This is the white top surface of a hospital robot's chassis, round its lifting deck. It sits on a steel plate of 544 x 714 mm with R95 corners; take the centre of that plate's upper face as datum. Laser scanners look out under the plate, so nothing may hang below its 5 mm thickness. The deck's skirt, 494 x 557 mm with R66 corners, centred 15.5 mm aft, slides up and down through the cover; when raised under empty lockers, its lower edge is 49 mm up, and under full ones up to 55 mm. The lift moves only while the scanners see nobody near. A steel post, 90 mm wide and 27 mm deep, rises 313.5 mm forward, and a light neck shell about 170 mm wide rests on the cover round it. Parked lockers pass over at about 70 mm. M4 screws with 7 mm heads go down at 259 mm to each side, 40 mm forward and 160 mm aft. There, ABS blocks of 16 x 20 mm are bonded under the cover; they stand on the plate and take the screw heads 6 mm above it. It is wiped daily. Yearly need: 200.

The cover must end where the skirt ends when raised under empty lockers, so its top is 49 mm above the plate, well under the passing lockers. Under full lockers the skirt stands up to 6 mm higher and leaves a slot of that height, about 7 mm along the sides. A fingertip can enter it, so the lift must stay still while anybody is near. Its rim reaches 1 mm below the plate's upper face: it covers the top of the plate's edge, leaves the lower 4 mm in sight, and stays out of the scanners' view.

At 200 a year a piece 552 x 722 mm is formed, not moulded. I use 3 mm ABS in a hollow tool, with 1.5° of draft. The upper edge has R32, which forms without thinning badly and wipes clean.

The openings are routed afterwards. The deck's is 500 x 563 mm, 3 mm clear of the skirt all round. Along the sides only 26 mm of rim is left, so the cut meets the start of the curve and lies about 1 mm lower there. The post's opening is 98 x 31 mm, and the neck shell hides it. Four 8 mm holes let the screw heads sink through the skin, onto the bonded blocks that hold the cover down.

CAD program (CadQuery, mm):

```python
"""Cover. The centre of the steel plate's upper face lies at (0, -72, 301); -y is forward and z is up."""

import math
import cadquery as cq

CHASSIS_W, CHASSIS_L, CHASSIS_R = 554, 724, 100
AXLE_Y = -72  # middle of the chassis
DRAFT = 1.5
LEAN = math.tan(math.radians(DRAFT))
SHELL = 3  # wall of the large formed covers
COVER_LOW, COVER_TOP, COVER_INSET, COVER_R = 300, 350, 1, 32
COVER_SCREW_X, COVER_SCREW_Y = 259, (-112, 88)
POST_W = 90
POST_FRONT = -399
POST_BACK = -372
POST_Y = (POST_FRONT + POST_BACK) / 2
APRON_W = 494
APRON_FRONT = -335
APRON_BACK = 222
APRON_R = 66
APRON_PLAY = 3


def plan(inset, z=0):
    """The chassis' outline, set in by inset."""
    return (
        cq.Sketch()
        .rect(CHASSIS_W - 2 * inset, CHASSIS_L - 2 * inset)
        .vertices()
        .fillet(CHASSIS_R - inset)
        .reset()
        .moved(cq.Location(cq.Vector(0, AXLE_Y, z)))
    )


def cover_body(wall=0, past=0):
    rows = [(z, COVER_INSET + (z - COVER_LOW) * LEAN + wall) for z in (COVER_LOW - past, COVER_TOP - wall)]
    return (
        cq.Workplane("XY")
        .placeSketch(*[plan(inset, z) for z, inset in rows])
        .loft(ruled=True)
        .faces(">Z")
        .edges()
        .fillet(COVER_R - wall)
    )


COVER_SCREWS = [(s * COVER_SCREW_X, y) for s in (1, -1) for y in COVER_SCREW_Y]
POST_OPENING = (POST_W + 8, POST_BACK - POST_FRONT + 4, 5)

deck_opening = (
    cq.Workplane("XY", origin=(0, (APRON_FRONT + APRON_BACK) / 2, COVER_LOW))
    .rect(APRON_W + 2 * APRON_PLAY, APRON_BACK - APRON_FRONT + 2 * APRON_PLAY)
    .extrude(60)
    .edges("|Z")
    .fillet(APRON_R + APRON_PLAY)
)
post_opening = (
    cq.Workplane("XY", origin=(0, POST_Y, COVER_LOW))
    .rect(*POST_OPENING[:2])
    .extrude(60)
    .edges("|Z")
    .fillet(POST_OPENING[2])
)
screw_holes = cq.Workplane("XY", origin=(0, 0, COVER_LOW - 1)).pushPoints(COVER_SCREWS).circle(8 / 2).extrude(60)

result = (
    cover_body()
    .cut(cover_body(SHELL, 1))
    .cut(deck_opening)
    .cut(post_opening)
    .cut(screw_holes)
)
```
